Design the pointer that shows hundredths of a millimetre on a dial indicator.

- It turns once per millimetre of plunger travel, and spins fast when the plunger snaps back.
- The scale has 100 ticks, 0.2 mm wide, ending at 25.1 mm radius. The shortest are 1.7 mm long.
- The bezel's wall is at 25.2 mm radius.
- The hand sits on a brass hub: a 2.1 mm neck, staked from behind, against a 5.1 mm head.
- Its rear face is 1.3 mm in front of the scale, and the crystal 2.8 mm.
- The dial usually stands upright. A spring holds the hand's arbor to one side with only 0.01 N mm, and the hand's own weight must stay well below that.
- It must show clearly against white.
- 200,000 a year.

Weight decides the material. A blade in 0.25 mm aluminium weighs about 16 mg with its centre 9.4 mm out, so it pulls with 0.0015 N mm when level, a seventh of what the spring holds. In brass it would be three times as much, half the spring's torque.

The blade is 24.6 mm long. It overlaps the shortest ticks by 1.2 mm and stays 0.6 mm off the bezel. It tapers from 1.7 mm at the root to 0.3 mm at the tip, a fifth of a division there, and the taper also keeps the mass near the axis.

A 5.1 mm disc round the 2.1 mm hole gives the hub's head a full seat for staking. The hand is one flat stamping from 5052 strip, painted dark against the white dial.

CAD program (FreeCAD, mm):

```python
"""Long hand."""

import FreeCAD as App
import Part
from FreeCAD import Vector

HAND_T = 0.25
LONG_HAND = 24.6
LONG_ROOT = 1.7
LONG_HUB = 5.1
HAND_TIP = 0.3
HUB_NECK = 2.1


def hand_blank(length, root, hub):
    outline = Part.makePolygon([
        Vector(root / 2, 0, 0),
        Vector(HAND_TIP / 2, length, 0),
        Vector(-HAND_TIP / 2, length, 0),
        Vector(-root / 2, 0, 0),
        Vector(root / 2, 0, 0),
    ])
    blade = Part.Face(outline).extrude(Vector(0, 0, HAND_T))
    return Part.makeCylinder(hub / 2, HAND_T).fuse(blade).removeSplitter()


length = LONG_HAND
root = LONG_ROOT
hub = LONG_HUB

neck = Part.makeCylinder(HUB_NECK / 2, HAND_T + 2, Vector(0, 0, -1))
result = hand_blank(length, root, hub).cut(neck).removeSplitter()
Part.show(result)
```
